The hopper of an injection moulding machine stands on a 45 mm tube that slides into a fixed stainless socket tube, and a collar round the socket must give the locking thumb screw its thread. The socket is 50 mm across with a 2 mm wall, and 15 mm below its upper end it has a 9 mm hole for the M8 screw, whose 5.5 mm point enters a hole in the inner tube and whose head starts 67.5 mm from the tubes' axis. The screw is tightened by hand each time the hopper is fitted, pellets and dust are about, and 300 collars are needed a year.

The socket's own 2 mm wall would hold only 2 / 1.25 = 1.6 turns of an M8 thread, which repeated tightening would strip. The collar is 65 mm outside and 50.1 mm inside, so its wall of about 7.4 mm gives the screw nearly six turns and stays far inside the screw's head.

It is 30 mm long with the tapped hole in the middle. That puts its end level with the socket's and leaves 11 mm of metal on either side of the thread.

The bore slips over the socket with 0.1 mm of play and is welded there. Stainless steel 304 matches the socket for that weld and doesn't rust near the pellets. The collar is turned from thick tube, so little has to be bored out.

The part in build123d (millimetres):

```python
"""Chute collar."""

from build123d import *

RIGHT = (1, 0, 0)
CUT = Mode.SUBTRACT
LOW = (Align.CENTER, Align.CENTER, Align.MIN)


def on_axis(*heights):
    return [(0, 0, z) for z in heights]


def turn(*profile, frame=Location(), mode=Mode.ADD):
    """Revolves corners (diameter, z)."""
    with BuildSketch(mode=Mode.PRIVATE) as section:
        Polygon(*[(d / 2, z) for d, z in profile], align=None)
    revolve(frame * (Plane.XZ * section.sketch), Axis(frame), mode=mode)


def boss(places, way, d, length, mode=Mode.ADD):
    with Locations(*[Plane(p, z_dir=way) for p in places]):
        Cylinder(d / 2, length, align=LOW, mode=mode)


def drill(places, way, *steps):
    """Holes of steps (diameter, depth) from their mouths."""
    for d, depth in steps:
        boss(places, way, d, depth, CUT)


def turned(*profile):
    with BuildPart() as piece:
        turn(*profile)
    return piece.part


def ring(outside, inside, height):
    return turned((inside, 0), (outside, 0), (outside, height), (inside, height))


CHUTE_D = 45
CHUTE_SOCKET_D = 50
CHUTE_COLLAR_L = 30

with BuildPart() as collar:
    add(ring(65, CHUTE_SOCKET_D + 0.1, CHUTE_COLLAR_L))
    drill(on_axis(CHUTE_COLLAR_L / 2), RIGHT, (8, CHUTE_D))

result = collar.part
```
